Design the pedestal that carries one bearing of a crawler's 8 mm lengthwise drive shaft. The shaft's axis is the datum for height and side, and the front face of the bearing's flange for length.

The bearing is an F608: 22 outside, 7 long, with a 25 mm flange 1.5 thick at its front. The pad to stand on is 12 below the axis and reaches from 13 to 31 inboard of it. There a ledge 2 high stops the block sideways. A stop on the pad limits it at 11.5 aft. The pad takes M4 threads.

A gear hub of 16 diameter may reach into the block from behind, starting at 8.3. Above is a motor plate: 7.2 above the axis from 14 inboard, rising to 15.5 at 5 inboard and beyond. The side cover is 18 outboard, and the floor 18 below.

One jammed wheel loads the bearing with 850 N in any direction. It runs dry of water, in grease. Quantity: 900 a year.

The shaft lies beyond the pad's edge, so the block is a foot with an overhanging ring. Profile and bearing seat are milled in one set-up from 6061-T6, which keeps the bore true to the foot and to the face that meets the ledge. It lies inside in grease and is only tumbled. No cutter can follow a sharp inside corner, so the one where the ring dips below the foot has a radius of 2.1, like the corner above; the radius ends 7.8 inboard, clear of the pad's edge at 13.

The block is 10 thick and fills the space between the bearing's flange and the stop. The flange locates the bearing, so the 22 mm bore runs straight through without a shoulder, and the gear's hub can enter it from behind.

The ring is 28 outside, leaving 3 of wall and staying under the motor plate. The foot is 12 high, level with the axis, so the screw heads fit below the plate.

Two M4 screws stand 19.5 and 27 inboard. If the load lifts the shaft, the block tips about its inboard edge, and the nearer screw takes 850 × 31 × 11.5 / (4² + 11.5²) = 2.0 kN. A stainless M4 yields at about 3.9 kN.

CAD program (CadQuery, mm):

```python
"""Shaft block. Origin on the shaft, halfway through the block and so 6.5 aft of the front face of the bearing's flange; x outward, y up."""

import cadquery as cq

LEAD_IN = 0.4
GRIP = 0.01  # off a seat that a ring is pressed into
PAD_TOP = -12
LEDGE = 12
SHAFT_X = 43
BLOCK_T = 10
FOOT_H = 12
BLOCK_SCREWS = (16, 23.5)
BLOCK_BOSS = 14

inner, top = LEDGE - SHAFT_X, PAD_TOP + FOOT_H

foot = cq.Workplane("XY", origin=(inner, PAD_TOP, 0)).box(
    -inner, FOOT_H, BLOCK_T, centered=(False, False, True)
)
block = cq.Workplane("XY").cylinder(BLOCK_T, BLOCK_BOSS).union(foot)

# the inside corners above and below the foot, for the cutter
block = (
    block.edges("|Z")
    .edges(
        cq.selectors.NearestToPointSelector((-BLOCK_BOSS, top, 0))
        + cq.selectors.NearestToPointSelector((-BLOCK_BOSS / 2, PAD_TOP, 0))
    )
    .fillet(2.1)
)

# the bearing's seat, with a lead-in at both ends
seat = cq.Workplane("XY").cylinder(BLOCK_T, (22 - GRIP) / 2)
block = block.cut(seat).edges(cq.selectors.RadiusNthSelector(1)).chamfer(LEAD_IN)

# screw holes down through the foot
screws = (
    cq.Workplane("XZ", origin=(0, top, 0))
    .pushPoints([(x - SHAFT_X, 0) for x in BLOCK_SCREWS])
    .circle(4.5 / 2)
    .extrude(FOOT_H)
)
block = block.cut(screws)

result = block
```
